An arc chute in our 415 V breaker holds nine identical plates that draw in the arc and cut it into short ones. With three chutes per breaker we need 2.7 million plates a year.

The plates stand between two insulating walls, 1.7 mm thick and 19.6 mm apart, which can be pierced to hold them. They are stacked 3.2 mm apart vertically and tilted 20 degrees. From the stack's centre line the chamber gives 9.9 mm toward the contacts and 9.9 mm toward the gas outlet, measured level.

A contact arm 6 mm wide swings up through the middle of the stack. It comes from the contact side, and its nose reaches 2.2 mm past the centre line. It must never touch a plate. Each fault, up to 25 kA, heats the plates for a few milliseconds; between faults they must not rust.

Only a magnetic metal pulls the arc in, so the plates are low-carbon steel, zinc plated against rust. At 1.5 mm thick they have some mass to soak up heat. With the tilt, the pitch leaves 3.2 x cos 20° - 1.5 = 1.5 mm between faces.

Each plate is 20 mm long and takes 19.3 mm when tilted, so it uses nearly all of the chamber, and it fills the width between the walls. A notch 15 mm deep lets the arm through. It narrows from 10.4 mm at the mouth to 9.2, which leaves about 1.6 mm beside the arm, and then closes to a narrow end that draws the arc in deep.

One tab on each side, 8 mm long, goes through the wall and ends flush with its outside. The plate is the same on both faces, so it cannot be put in upside down. It needs one blanking stroke and no bend.

CAD program (CadQuery, mm):

```python
"""Splitter."""

import cadquery as cq

SPLITTER_W = 19.6
SPLITTER_L = 20
TAB_L = 8
CHUTE_T = 1.7
SHEET = 1.5
HALF_SPLITTER = [(5, 2, 1), (3.5, 4.6, 2), (-SPLITTER_L / 2, 5.2, 1), (-SPLITTER_L / 2, SPLITTER_W / 2, 1), (-TAB_L / 2, SPLITTER_W / 2),
                 (-TAB_L / 2, SPLITTER_W / 2 + CHUTE_T, 0.5), (TAB_L / 2, SPLITTER_W / 2 + CHUTE_T, 0.5), (TAB_L / 2, SPLITTER_W / 2), (SPLITTER_L / 2, SPLITTER_W / 2, 1)]
SPLITTER_OUTLINE = [(x, -y, *r) for x, y, *r in HALF_SPLITTER] + HALF_SPLITTER[::-1]

piece = (
    cq.Workplane("XY")
    .workplane(offset=-SHEET / 2)
    .polyline([corner[:2] for corner in SPLITTER_OUTLINE])
    .close()
    .extrude(SHEET)
)
for x, y, *radius in SPLITTER_OUTLINE:
    if radius:
        piece = piece.edges(cq.selectors.NearestToPointSelector((x, y, 0))).fillet(radius[0])

result = piece
```
